- Carries a servomotor's rotor and encoder at 3,000 rpm. Datum: mounting face, z into the motor.
- Output: plain, 8 mm (0.01 to 0.02 under), out to z −25. Loads: 40 N radial at z −12, 20 N axial, 0.6 N m.
- Front bearing: bore 8, z 3 to 10, inner ring 12.5 across. The shaft enters it from behind; a collar of 8.03 bore is then bonded on at z −1.6 to 3.
- Rotor parts of 10 mm bore, put on from the rear: balance ring from z 15, steel core z 17.5 to 64.5, then bonded rings to z 69.
- Rear bearing: bore 8, z 82.8 to 87.8, inner ring 10.6 across.
- Encoder hub: bore 6, front end at z 98.95 within 0.1, length 8, M3 set screw at z 103.45. The magnetising fixture needs an angular reference.
- A circuit board with a 9 mm hole lies at z 95.5 to 97.1.

Bending at the front bearing is 40 N × 18.5 mm = 740 N mm, or 15 MPa in 8 mm, so plain C45 is ample. The shaft is turned from bar, then ground on the diameters that have fits.

The diameters fall away from a 12 mm shoulder at z 10 to 15, so each part slides freely most of the way to its seat. The shoulder stops the front bearing's inner ring on one side and the balance ring on the other.

Behind it, 10.04 mm grips the balance ring and the first 7 mm of the core. The body then drops to 9.975 mm, so the long core does not have to be pressed all the way.

Both journals are 8.004 mm, a light press. The output is 7.985 mm and the rear neck 7.6 mm, and the bearings pass over them. The tail is 5.98 mm, with a shoulder that sets the hub's place. A flat 6 mm long takes the set screw and clocks the magnetising.

The model, in FreeCAD:

```python
"""Shaft."""

import math
import FreeCAD as App
import Part
from FreeCAD import Vector

FLANGE_L = 16
STACK_L = 50
HOUSING_Z = FLANGE_L + STACK_L
SHAFT_D, SHAFT_OUT, SHAFT_EDGE = 7.985, 25, 0.5
FRONT_W = 7
FRONT_Z = 3
REAR_W = 5
FRONT_SEAT = FRONT_Z + FRONT_W
COLLAR_OUT = 1.6
SHEET = 0.5
END_SHEETS = 3
CORE_Z = FLANGE_L + END_SHEETS * SHEET
JOURNAL_D = 8.004  # k5
SHOULDER_D, BODY_D, BODY_EDGE, NECK_D, TAIL_D = 12, 9.975, 0.2, 7.6, 5.98
FLAT_Y, FLAT_L = 2.5, 6
BODY_PRESS_D, CORE_GRIP = 10.04, 7  # the core slides over the body and is tight for this length only
RING_L = 2.5
CENTRE_D = 2.2
BOARD_T = 1.6
POWER_Z = 12.7
CONTROL_Z = 29.5
FET_H = 1
PAD_GAP = 0.8
WALL_Z = POWER_Z + BOARD_T + FET_H + PAD_GAP
REAR_Z = WALL_Z + 0.7
READER_H = 1.05
READER_GAP = 1.5
DISC_T = 0.3
DISC_Z = HOUSING_Z + CONTROL_Z + BOARD_T + READER_H + READER_GAP
HUB_L = 7
HUB_NOSE_L = 1
SHAFT_END = DISC_Z + DISC_T + HUB_L


def tan(degrees):
    return math.tan(math.radians(degrees))


def shaft_steps():
    """(diameter, from z, to z) of the shaft, from its tip."""
    rear = HOUSING_Z + REAR_Z
    ends = [-SHAFT_OUT, -COLLAR_OUT - 0.3, FRONT_SEAT, CORE_Z - RING_L, CORE_Z + CORE_GRIP, rear, rear + REAR_W + 0.5, DISC_Z + DISC_T - HUB_NOSE_L, SHAFT_END]
    return list(zip((SHAFT_D, JOURNAL_D, SHOULDER_D, BODY_PRESS_D, BODY_D, JOURNAL_D, NECK_D, TAIL_D), ends, ends[1:]))


def rims(shape, places):
    """The circular edges of the shape at (diameter, z) places."""
    return [
        e
        for e in shape.Edges
        if isinstance(e.Curve, Part.Circle)
        and any(abs(e.Curve.Radius - d / 2) < 1e-5 and abs(e.Curve.Center.z - z) < 1e-5 for d, z in places)
    ]


steps = shaft_steps()
cylinders = [Part.makeCylinder(d / 2, end - start, Vector(0, 0, start)) for d, start, end in steps]
shaft = cylinders[0].multiFuse(cylinders[1:]).removeSplitter().Solids[0]
body_end, journal_end, neck_end = ((d, end) for d, start, end in steps[4:7])
shaft = shaft.makeChamfer(SHAFT_EDGE, rims(shaft, [(SHAFT_D, -SHAFT_OUT), (TAIL_D, SHAFT_END)]))
shaft = shaft.makeChamfer(BODY_EDGE, rims(shaft, [body_end, journal_end, neck_end]))

# Flat for the hub's set screw; the magnetiser sets the poles from it too
flat = Part.makeBox(TAIL_D, TAIL_D, FLAT_L, Vector(-TAIL_D / 2, -FLAT_Y - TAIL_D, SHAFT_END - FLAT_L))
shaft = shaft.cut(flat)

# Centre holes
for z, direction in ((-SHAFT_OUT, Vector(0, 0, 1)), (SHAFT_END, Vector(0, 0, -1))):
    shaft = shaft.cut(Part.makeCone(CENTRE_D / 2, 0, CENTRE_D / 2 / tan(30), Vector(0, 0, z), direction))

result = shaft
Part.show(result)
```
